Every motor on our alignment stage has a second shaft end at the rear. Technicians turn it with two fingers to wind an axis by hand, in assembly and when the power is off. Please design the grip: 1,000 a year.

The shaft is 5 mm in diameter and stands 4.6 mm out of the motor's rear face. A flat, 2 mm from the axis, starts 0.5 mm from that face. The motor is 28 mm square, and the grip must stay within that outline. It turns at up to 600 rpm in normal running, close to cables, so nothing may stick out of it. An energized motor holds with 0.04 N m, which the fingers should be able to overcome. It must come off again for motor service.

At a 6 mm radius, 0.04 N m takes 0.04 / 0.006 = 6.7 N at the rim, which two fingers manage. So the knob is 12 mm in diameter. It is turned from 6061 bar and anodised black, and all its round features share one axis.

Thirty-six straight flutes, 0.25 mm deep, give grip without corners that could catch a cable.

The bore is 5.03 mm, a close slide on the shaft, and 4.3 mm deep. With the knob 0.5 mm off the motor, the shaft ends 0.2 mm short of the bore's floor. A 3 mm hole goes on through the outer end. The whole knob is 5.5 mm long.

One M2.5 thread, 2.4 mm from the inner end, takes a set screw onto the flat. From the flat to the rim there are 4 mm, but the rim is round: 1.25 mm to each side it lies 6 - √(6² - 1.25²) = 0.13 mm lower, and the edge of a 4 mm screw would stand out by up to that much. So the screw is 3 mm long. It ends 1 mm under the rim, with 2.5 mm of its length in the thread, and nothing stands out while the knob spins.

CAD program (CadQuery, mm):

```python
"""Knob, along x from its inner end, which stands 0.5 mm off the motor's rear face."""

import cadquery as cq

LEAD_IN = 0.3
KNOB_D = 12
KNOB_L = 5.5
KNOB_EDGE = 0.5
FLUTES = 36
FLUTE_D = 0.25
KNOB_BORE, KNOB_BORE_L, KNOB_HOLE, KNOB_SCREW = 5.03, 4.3, 3, 2.4

r, hub = KNOB_D / 2, KNOB_BORE / 2
knob = (
    cq.Workplane("XY")
    .polyline([(0, hub + LEAD_IN), (0, r - LEAD_IN), (LEAD_IN, r), (KNOB_L - KNOB_EDGE, r), (KNOB_L, r - KNOB_EDGE), (KNOB_L, KNOB_HOLE / 2),
               (KNOB_BORE_L, KNOB_HOLE / 2), (KNOB_BORE_L, hub), (LEAD_IN, hub)])
    .close()
    .revolve(360, (0, 0, 0), (1, 0, 0))
)

# straight knurl
flutes = (
    cq.Workplane("YZ")
    .polarArray(r + FLUTE_D, 180 / FLUTES, 360, FLUTES)
    .polygon(4, 4 * FLUTE_D)
    .extrude(KNOB_L)
)
screw_hole = cq.Workplane("XY", origin=(KNOB_SCREW, 0, 0)).circle(2.5 / 2).extrude(KNOB_D / 2)

result = knob.cut(flutes).cut(screw_hole)
```
